Needed: 400 hubs a year, two per machine, each carrying the free-running rear wheel of a rubber track on a panel washing robot.

- Axis z along the axle; z = 0 at a collar on the fixed 15 mm axle, with a circlip's face at z = 34. The bearings' inner rings are held between the two.
- Bearings: two sealed 15 × 32 × 9.
- The plastic wheel has a web from z = 0 to 26 with a 38 mm bore and three 5.5 mm holes on a 52 mm circle. Screws come from the z = 0 side. Both faces of the web lie in recesses 95 mm across.
- Belt load: up to 735 N radial at z = 13, fixed in direction while the wheel turns at 75 r/min.
- Wet, gritty, and up to 55 °C in the sun.

The load stands still while the hub turns, so it travels round the bearings' outer rings. A sliding fit would creep and wear, so both seats are bored 0.02 mm under 32 and the bearings pressed in. A rise of 35 K takes about 0.014 mm of that away in aluminium, which leaves 0.006 mm on a full-size ring. But a ring of the normal tolerance class may be 0.011 mm under 32, and is then 0.005 mm loose. The press alone doesn't hold every ring in the sun, so both outer rings are also set in bearing retaining compound, kept clear of the seals.

The belt's 735 N acts at z = 13, between bearing centres at 4.5 and 29.5. The inner bearing takes 735 × 16.5 / 25 = 485 N. Each ring seats 9 mm deep against a shoulder with a 26 mm bore.

The body fills the wheel's 38 mm bore with 0.08 mm of clearance and leaves a 3 mm wall round the bearings. Outside the web an 8 mm flange, 64 mm across, takes three tapped M5 holes, so the threads are in metal and not in plastic. Turned from 6061-T6 bar, tapped in a jig and anodised with the bearing seats masked: a 10 µm coat would close them by about 0.01 mm.

The model, in OpenSCAD:

```openscad
// Idler hub.

$fn = 96;
eps = 0.01;

B6002 = [15, 32, 9, 20.4];
SHOULDER_R = B6002[1] / 2 - 3;  // behind the outer ring
LEAD_IN = 0.5;
PRESS_ALUMINIUM = 0.02;
TRACK_X = 270;
TRACK_W = 70;
DISH_DEPTH = 22;
HUB_X0 = TRACK_X + DISH_DEPTH;
HUB_X1 = TRACK_X + TRACK_W - DISH_DEPTH;
IDLER_BORE = 38;
WHEEL_FLANGE = 64;
WHEEL_FLANGE_T = 8;
WHEEL_CIRCLE = 52;
HUB_END = HUB_X1 + WHEEL_FLANGE_T;

function xy(p) = [p[0], p[1]];

// The point at a distance from p towards q.
function towards(p, q, distance) =
    xy(p) + (xy(q) - xy(p)) * distance / norm(xy(q) - xy(p));

// The points of a profile; a third number breaks that corner by so much.
function corners(points) = [
    for (k = [0 : len(points) - 1])
        let (
            n = len(points),
            p = points[k],
            before = points[(k + n - 1) % n],
            after = points[(k + 1) % n]
        )
        each len(p) > 2
            ? [towards(p, before, p[2]), towards(p, after, p[2])]
            : [p]
];

module wheel_screws() {
    for (k = [0 : 2])
        rotate([0, 0, 360 * k / 3])
            translate([WHEEL_CIRCLE / 2, 0, 0])
                children();
}

// A hub that fills a wheel's bore d from z = 0, with its flange on the outer side.
module flanged_hub(d, bore) {
    r = d / 2 - 0.04;
    web = HUB_X1 - HUB_X0;
    end = HUB_END - HUB_X0;

    difference() {
        rotate_extrude()
            polygon(corners(concat([
                [r, 0, LEAD_IN],
                [r, web],
                [WHEEL_FLANGE / 2, web],
                [WHEEL_FLANGE / 2, end, LEAD_IN]
            ], bore)));

        // tapped M5
        wheel_screws()
            translate([0, 0, web - eps])
                cylinder(d = 5, h = WHEEL_FLANGE_T + 2 * eps);
    }
}

r = (B6002[1] - PRESS_ALUMINIUM) / 2;
w = B6002[2];
end = HUB_END - HUB_X0;

flanged_hub(IDLER_BORE, [
    [r, end, LEAD_IN],
    [r, end - w],
    [SHOULDER_R, end - w],
    [SHOULDER_R, w],
    [r, w],
    [r, 0, LEAD_IN]
]);
```
